Please design the lid over a spray drone's electronics. It keeps out rain, sun and pesticide, and comes off for service.

Datum: the centre of the plane on which its foot rests, y toward the tail, z up. The body's rim below has corners at (±58, -170), (±141, -87), (±128, 38), (±141, 66), (±141, 87) and (±58, 170). A 3 mm sponge gasket, 3.2 mm wide, lies on the rim and should be squeezed to 2 mm.

Six posts with M3 threads rise from the body: at (±49, -148) to z = 13.8, and at (±129, -72) and (±128, 84) to z = 7.8. The screws have 5.7 mm button heads.

A flight controller 25 mm high sits in the middle on a plate whose top is at z = 9. The only loads are rotor wash and handling. We build 3,000 a year.

The lid lives in sunlight, so I take ASA, which keeps its colour and toughness outdoors. At 3,000 a year it can be injection moulded in one shell with a 2.2 mm wall.

The foot follows the rim, so the wall's edge presses on the gasket all round. The six screw seats rest on the posts. The posts therefore set the height, and the gasket is squeezed to 2 mm however hard the screws are tightened. With the wall on top of the posts, the seats lie at z = 16 in front and at z = 10 elsewhere. Each seat lies at the bottom of a well 6.7 mm wide that opens upward at 2 degrees, so a driver reaches the head and the mould releases.

The wells collect water, and the 4 mm hole in each floor lies inside the gasket's ring. A bare head would close it with hard faces only, and leak. So each head gets an EPDM rubber washer, 3 x 6 mm and 1 mm thick, which lies in the 6.7 mm well with 0.35 mm to spare all round. The heads sit 1 mm above the seats, and an M3 x 8 screw still has 8 - 2.2 - 1 = 4.8 mm in the post.

A low brim runs round the edge, 12 mm high. From it a crown rises to 46 mm near the middle, which clears the controller. The crown is slightly arched, so water runs off, and its sides lean inward for release.

The part in CadQuery (millimetres):

```python
"""Canopy."""

import math
import cadquery as cq

M3_CLEAR = 3.4
BODY_PLAN = [(58, -170), (141, -87), (128, 38), (141, 66), (141, 87), (58, 170)]  # right half
CANOPY_WALL = 2.2
SKIRT_H, BRIM_H, BRIM_IN = 8, 12, 4
CROWN_ROWS = [(-172, 78, 56, 8), (-146, 87, 63, 18), (-108, 95, 72, 28), (-50, 105, 83, 38), (15, 113, 92, 43), (68, 118, 99, 41), (118, 118, 98, 27), (172, 112, 88, 7)]  # y, half width at foot and at ridge, ridge height
CROWN_RISE = 3
CANOPY_SCREWS = [(s * x, y, z) for s in (1, -1) for x, y, z in ((49, -148, 16), (129, -72, 10), (128, 84, 10))]  # z: under the head's rubber washer
Z = cq.Vector(0, 0, 1)


def slope(length, angle):
    return length * math.tan(math.radians(angle))


def both_sides(half):
    return half + [(-x, y) for x, y in half[::-1]]


def set_in(points, by):
    """An anticlockwise outline with its sides moved inward, all alike."""
    lines = []
    for (x0, y0), (x1, y1) in zip(points, points[1:] + points[:1]):
        length = math.hypot(x1 - x0, y1 - y0)
        a, b = (y0 - y1) / length, (x1 - x0) / length
        lines.append((a, b, a * x0 + b * y0 + by))
    return [((c * e - b * f) / (a * e - b * d), (a * f - c * d) / (a * e - b * d)) for (a, b, c), (d, e, f) in zip(lines[-1:] + lines, lines)]


def faceted(*levels):
    """A loft with plane facets through (z, outline) levels."""
    rings = [[(x, y, z) for x, y in points] for z, points in levels]
    sides = [[a[k - 1], a[k], b[k], b[k - 1]] for a, b in zip(rings, rings[1:]) for k in range(len(a))]
    faces = [cq.Face.makeFromWires(cq.Wire.makePolygon(p, close=True)) for p in (rings[0][::-1], *sides, rings[-1])]
    return cq.Workplane(obj=cq.Solid.makeSolid(cq.Shell.makeShell(faces)))


def pin(at, way, d, length, taper=0):
    """A round boss or hole of diameter d at its start; it narrows with a positive taper."""
    at = cq.Vector(*at)
    if taper:
        return cq.Solid.makeCone(d / 2, d / 2 - slope(length, taper), length, at, way)
    return cq.Solid.makeCylinder(d / 2, length, at, way)


def body_plan(sides):
    return set_in(both_sides(BODY_PLAN), sides)


def canopy_form(wall):
    """The canopy's outside, or with a wall the room under it: a low brim and a crown that is highest just behind the middle."""
    sections = []
    for y, foot, ridge, high in CROWN_ROWS:
        lean = (foot - ridge) / max(high - BRIM_H, 16)
        side = wall * math.hypot(1, lean)
        toe, edge = ridge + lean * (high - 2) - side, ridge + lean * wall - side
        section = (
            cq.Sketch()
            .segment((-edge, high - wall), (-toe, 2))
            .segment((-toe, 2), (toe, 2))
            .segment((toe, 2), (edge, high - wall))
            .arc((edge, high - wall), (0, high + CROWN_RISE - wall), (-edge, high - wall))
            .assemble()
            .vertices(">Y")
            .fillet(6 - wall)
            .reset()
        )
        plane = cq.Workplane("XZ", origin=(0, y, 0)).plane
        sections.append(section.faces().val().outerWire().moved(plane.location))
    crown = cq.Workplane(obj=cq.Solid.makeLoft(sections))
    corners = both_sides([BODY_PLAN[k] for k in (0, 1, 4, 5)])
    crown = crown.intersect(faceted((SKIRT_H, set_in(corners, 2.5 + 1.5 * wall)), (SKIRT_H + 45, set_in(corners, 52 + 1.5 * wall))))
    brim = faceted((-wall, body_plan(wall)), (SKIRT_H - 0.4 * wall, body_plan(wall + 0.3)), (BRIM_H - wall, body_plan(BRIM_IN + 0.4 * wall)))
    return crown.union(brim.edges("not <Z").fillet(3.5 - wall))


outside = canopy_form(0)
room = canopy_form(CANOPY_WALL)
for x, y, z in CANOPY_SCREWS:
    room = room.cut(pin((x, y, z - CANOPY_WALL), Z, 10, 12, -2))

canopy = outside.cut(room)
for p in CANOPY_SCREWS:
    canopy = canopy.cut(pin(p, Z, 6.7, 12, -2))
    canopy = canopy.cut(pin(p, -Z, M3_CLEAR + 0.6, CANOPY_WALL))

result = canopy
```
